A data logger on a drill rig sits in an aluminium box, 300 mm wide over its sides, whose front is open along a straight edge 609 mm long. Design the cover that protects the screen in travel and comes off by hand on site. A 25 mm strap round the box holds it shut. With the mast folded, the box lies face down on two rubber buffers fixed to the cover, 35 and 125 mm to one side of its middle and 400 to 490 mm up from the front's lower end; strap and jolts press there with 600 N in all. The logger itself is rugged, so no seal is needed. 40 a year.

In travel this cover is what the box rests on, so it is a plate and not a thin skin.

It spans 300 mm between the box's sides. With 300 N on each buffer it bends by about 26 N m. Counting only the 90 mm strip under the buffers, 6 mm plate has a modulus of 540 mm³ and sees 48 MPa, well within 5052-H32. At 3 mm the same strip would reach 192 MPa, about its yield.

The plate measures 300 × 550 mm. It is flush with both sides, starts 15 mm above the front's lower end and leaves 44 mm open at the top. It weighs about 2.7 kg, so one hand can lift it.

There are no hinges, holes or bends: with the strap undone it lifts straight off. The outline is laser cut with 8 mm corner radii, and painted black.

The part in build123d (millimetres):

```python
"""Box lid. z runs up from the front's lower end and x out of the box; y = 0 lies midway between the buffers, 80 mm from the lid's middle."""

from build123d import *

X = Vector(1, 0, 0)
BOX_Y = (-230, 70)
LID_T = 6


def outline(points, plane=Plane.XY):
    """A closed outline; a third number rounds that corner."""
    with BuildSketch(plane) as sketch:
        Polygon(*[p[:2] for p in points], align=None)
        for p in points:
            if len(p) > 2 and p[2]:
                fillet(sketch.vertices().sort_by_distance((p[0], p[1], 0))[0], p[2])
    return sketch.sketch


def oblong(x0, x1, y0, y1, r=0):
    return [(x0, y0, r), (x1, y0, r), (x1, y1, r), (x0, y1, r)]


def prism(points, x0, x1, mode=Mode.ADD):
    """An outline in (y, z), extruded along x."""
    extrude(outline(points, Plane.YZ.offset(x0)), x1 - x0, dir=X, mode=mode)


with BuildPart() as p:
    prism(oblong(*BOX_Y, 15, 565, 8), 0, LID_T)

result = p.part
```
